- Hangs a soft 0.8 kg battery pack, 150 x 50 x 50 mm, under a robot's deck.
- Datum: centre of the hanging face, z up. M3 threads at (±86, ±14).
- The pack lies from z −43 to +7, in 3 mm foam squeezed to 2 on every side. Its leads leave at mid-length of a long side.
- Loads: 330 N down when the robot drops, 230 N sideways when it hits something.
- Deck posts, 6 mm across, at (±70, ±31.8), from z 0 up to 9, may be leaned on.
- Room: circuit boards beyond x ±91.5, and beyond y ±29 where x is under 53, from z −1.6 to 0; motors beyond y ±30; leads below z −50.
- No sharp edge near the pack.
- 100 a year.

The pack needs a cradle in a tight space, open where its leads come out. Folded 1.5 mm 5052-H32 does that without tooling: one laser-cut blank with six bends, tumbled so that no burr can cut the pack.

Two legs, 42 mm wide, carry the drop. Each takes 165 N with a lever of 8.25 mm from the screws, so its bend sees 165 × 8.25/(42 × 1.5²/6) = 86 MPa, well under yield.

Sideways, a low lip would let the pack tip over it. So each long side has two walls, 41 mm high, which reach 14 mm above the pack's middle. Between them the lip drops to 14 mm for the leads. Thin walls alone would bend, so each has an ear outboard of the boards that rises 6 mm past the hanging face and leans on a deck post after 0.3 mm.

The outside is 57 mm wide, which clears the motors by 1.5 mm a side.

CAD program (FreeCAD, mm):

```python
"""Battery tray. z = 0 is the face that the lower pad lies on.."""

import math
import FreeCAD as App
import Part
from FreeCAD import Vector

DECK_Z = 102
DECK_T = 2
CEILING_Z = DECK_Z - DECK_T
BOSS_Z = 91
BATTERY_L, BATTERY_W, BATTERY_H = 150, 50, 50
FOAM_FITTED = 2
BATTERY_Z = CEILING_Z - FOAM_FITTED - BATTERY_H
TRAY_Z = BATTERY_Z - FOAM_FITTED
TRAY_X, TRAY_Y = BATTERY_L / 2 + FOAM_FITTED, BATTERY_W / 2 + FOAM_FITTED  # inside of the legs and lips
TRAY_T, TRAY_LEG_W, TRAY_END, TRAY_LIP_L, TRAY_LIP_H = 1.5, 42, 91, 148, 14
TRAY_WALL_X, TRAY_WALL_H, TRAY_EAR_X, TRAY_EAR_H, TRAY_R = 32, 41, 60, 51, 2.5
TRAY_HOLE = 3.6
TRAY_SCREWS = [(x, y) for x in (-86, 86) for y in (-14, 14)]


def both_sides(points):
    return [*points, *[(-x, z, r) for x, z, r in reversed(points)]]


def profile(points):
    """A face in the XZ plane from (x, z, radius) points; the rounded corners are square."""
    corners = [Vector(x, 0, z) for x, z, r in points]
    bends = []
    for i, p in enumerate(corners):
        r = points[i][2]
        u = (corners[i - 1] - p).normalize()
        v = (corners[(i + 1) % len(corners)] - p).normalize()
        bends.append((p + u * r, p + (u + v) * (r * (1 - math.sqrt(0.5))), p + v * r))
    edges = []
    for i, (start, middle, end) in enumerate(bends):
        edges.append(Part.LineSegment(bends[i - 1][2], start).toShape())
        if points[i][2]:
            edges.append(Part.Arc(start, middle, end).toShape())
    return Part.Face(Part.Wire(edges))


def extrude_both(face, amount):
    return face.translated(Vector(0, -amount, 0)).extrude(Vector(0, 2 * amount, 0))


def tray_side():
    """A long side as x and height, from the end of its bend: a low lip under the pack's leads, between two walls with their ears.."""
    x, r = TRAY_LIP_L / 2, TRAY_R
    half = [(x, TRAY_T, 0), (x, TRAY_EAR_H, r), (TRAY_EAR_X, TRAY_EAR_H, r), (TRAY_EAR_X, TRAY_WALL_H, r), (TRAY_WALL_X, TRAY_WALL_H, r), (TRAY_WALL_X, TRAY_LIP_H, r)]
    return profile(both_sides(half))


t, x, y, top = TRAY_T, TRAY_X, TRAY_Y, BOSS_Z - TRAY_Z

half = [(x + t, -t, 2 * t), (x + t, top - t, t), (TRAY_END, top - t, 0), (TRAY_END, top, 0), (x, top, 2 * t), (x, 0, t)]
hat = extrude_both(profile(both_sides(half)), TRAY_LEG_W / 2)

half = [(y + t, -t, 2 * t), (y + t, TRAY_LIP_H, 0), (y, TRAY_LIP_H, 0), (y, 0, t)]
channel = extrude_both(profile(both_sides(half)), TRAY_LIP_L / 2)
channel = channel.rotated(Vector(0, 0, 0), Vector(0, 0, 1), 90)

side = tray_side().extrude(Vector(0, t, 0))
sides = [side.translated(Vector(0, b, 0)) for b in (-y - t, y)]

tray = hat.multiFuse([channel, *sides]).removeSplitter()
for a, b in TRAY_SCREWS:
    tray = tray.cut(Part.makeCylinder(TRAY_HOLE / 2, t + 2, Vector(a, b, top - t - 1)))

result = tray
Part.show(result)
```
